Hold a right-angle reducer upright on a carriage so that its pinion meshes with a rack overhead. The reducer's shaft is the datum. Its face is 110 mm square, with an 80 mm spigot and four M8 threads on a 100 mm circle. The carriage plate's top lies 62 mm below the shaft and takes screws from underneath. The pinion pushes along the carriage with up to 7.2 kN, 36 mm above the shaft. The rack's flank is 23 mm from the reducer's face on the pinion's side, and the rack's seat starts 63 mm above the shaft. A sheet guard must be fixed to both side edges, 26 mm below and 14 mm above the shaft. It works outdoors and must come off for service; 20 are made a year.

The rack leaves 23 mm beside the reducer, so the bracket is a single plate 20 mm thick and passes the flank with 3 mm. S355 is laser-cut to 130 × 117 mm; the top ends 55 mm above the shaft, level with the reducer and 8 mm below the rack's seat.

The laser leaves 2 mm more on the foot, which is then milled to size in one set-up with the 80 mm bore, because these two place the pinion. The four screw holes have 1 mm of play and only clamp. The M8 heads are sunk 9 mm.

The push acts 98 mm above the foot: 7.2 kN × 0.098 m = 0.71 kN m. Four M10 threads in the bottom edge, at ± 18 and ± 52 mm, take it, and the outer ones see about 6 kN from this push alone. The threads are 17 mm deep, and the inner pair's drill points stop some 2 mm short of the bore, so they can't go deeper.

Two M5 threads in each side edge take the guard. The plate is zinc plated, as paint would upset the fitted faces.

The part in build123d (millimetres):

```python
"""Drive mount. The origin is on the shaft's axis, in the face that meets the reducer; y points up, and z toward the pinion."""

from math import cos, radians, sin, tan
from build123d import *

SIDES = (-1, 1)
PITCH = {3: 0.5, 4: 0.7, 5: 0.8, 6: 1, 8: 1.25, 10: 1.5, 12: 1.75}
CLEAR = {3: 3.4, 4: 4.5, 5: 5.5, 6: 6.6, 8: 9, 10: 11, 12: 13.5}


def sind(angle):
    return sin(radians(angle))


def cosd(angle):
    return cos(radians(angle))


def tand(angle):
    return tan(radians(angle))


def ring(diameter, angles):
    return [(diameter / 2 * cosd(a), diameter / 2 * sind(a)) for a in angles]


FOUR = (45, 135, 225, 315)
MAIN_TUBE = (150, 100, 8, 12)
CROSS_TUBE = (100, 100, 6, 9)
WALK_TUBE = (50, 50, 4, 6)
PED_TUBE = (60, 60, 5, 7.5)
POST_TUBE = (40, 40, 5, 7.5)
HAND_TUBE = (30, 30, 3, 4.5)
SPINE_TUBE = (50, 40, 4, 6)
MAIN, CROSS, WALK, PED, POST, HAND = (t[0] for t in (MAIN_TUBE, CROSS_TUBE, WALK_TUBE, PED_TUBE, POST_TUBE, HAND_TUBE))
WALK_LOW = 385
TRAY_Z = WALK_LOW + WALK
BASE_Z = 235
BASE_T = 20
BASE_TOP = BASE_Z + BASE_T
MODULE = 3
TEETH = 24
RACK_H = 30
PINION_R = MODULE * TEETH / 2
SEAT_T = 15
SEAT_Z = TRAY_Z - SPINE_TUBE[1] - SEAT_T
PITCH_Z = SEAT_Z - RACK_H + MODULE
PINION_Z = PITCH_Z - PINION_R
MOUNT_T = 20
MOUNT_W = 130
MOUNT_SCREWS = (-52, -18, 18, 52)
MOUNT_SINK = (15, 9)
GUARD_Z = 301
GUARD_SCREWS = (-10, 30)
FRAME = 110
GEAR_SPIGOT = 80
GEAR_PCD = 100


def on(point, way=(0, 0, 1), across=None):
    """A place on a face whose outward normal is `way`."""
    return Plane(point, x_dir=across, z_dir=way).location


def level(spots, z, up=1):
    return [on((x, y, z), (0, 0, up)) for x, y in spots]


def block(xs, ys, zs, mode=Mode.ADD):
    with Locations((sum(xs) / 2, sum(ys) / 2, sum(zs) / 2)):
        Box(xs[1] - xs[0], ys[1] - ys[0], zs[1] - zs[0], mode=mode)


def drill(places, diameter, depth):
    """Holes that go in from the places."""
    with Locations(places):
        Cylinder(diameter / 2, depth, align=(Align.CENTER, Align.CENTER, Align.MAX), mode=Mode.SUBTRACT)


def pierce(spots, diameter):
    """Holes along z, right through."""
    with Locations(spots):
        Hole(diameter / 2)


def blind(places, diameter, depth):
    """Drilled holes that end in the drill's point."""
    drill(places, diameter, depth)
    with Locations([place * Pos(0, 0, -depth) for place in places]):
        Cone(0, diameter / 2, diameter / 2 / tand(59), align=(Align.CENTER, Align.CENTER, Align.MAX), mode=Mode.SUBTRACT)


def tap(places, size, depth):
    """Blind metric threads, drilled three pitches deeper."""
    blind(places, round(size - PITCH[size] + 0.01, 1), depth + 3 * PITCH[size])
    drill(places, size, depth)


low = BASE_TOP - PINION_Z
with BuildPart() as piece:
    block((-MOUNT_W / 2, MOUNT_W / 2), (low, FRAME / 2), (0, MOUNT_T))
    pierce([(0, 0)], GEAR_SPIGOT)
    pierce(ring(GEAR_PCD, FOUR), CLEAR[8])
    drill(level(ring(GEAR_PCD, FOUR), MOUNT_T), *MOUNT_SINK)
    tap([on((x, low, MOUNT_T / 2), (0, -1, 0)) for x in MOUNT_SCREWS], 10, 17)
    tap([on((s * MOUNT_W / 2, GUARD_Z + up - PINION_Z, MOUNT_T / 2), (s, 0, 0)) for s in SIDES for up in GUARD_SCREWS], 5, 10)

result = piece.part
```
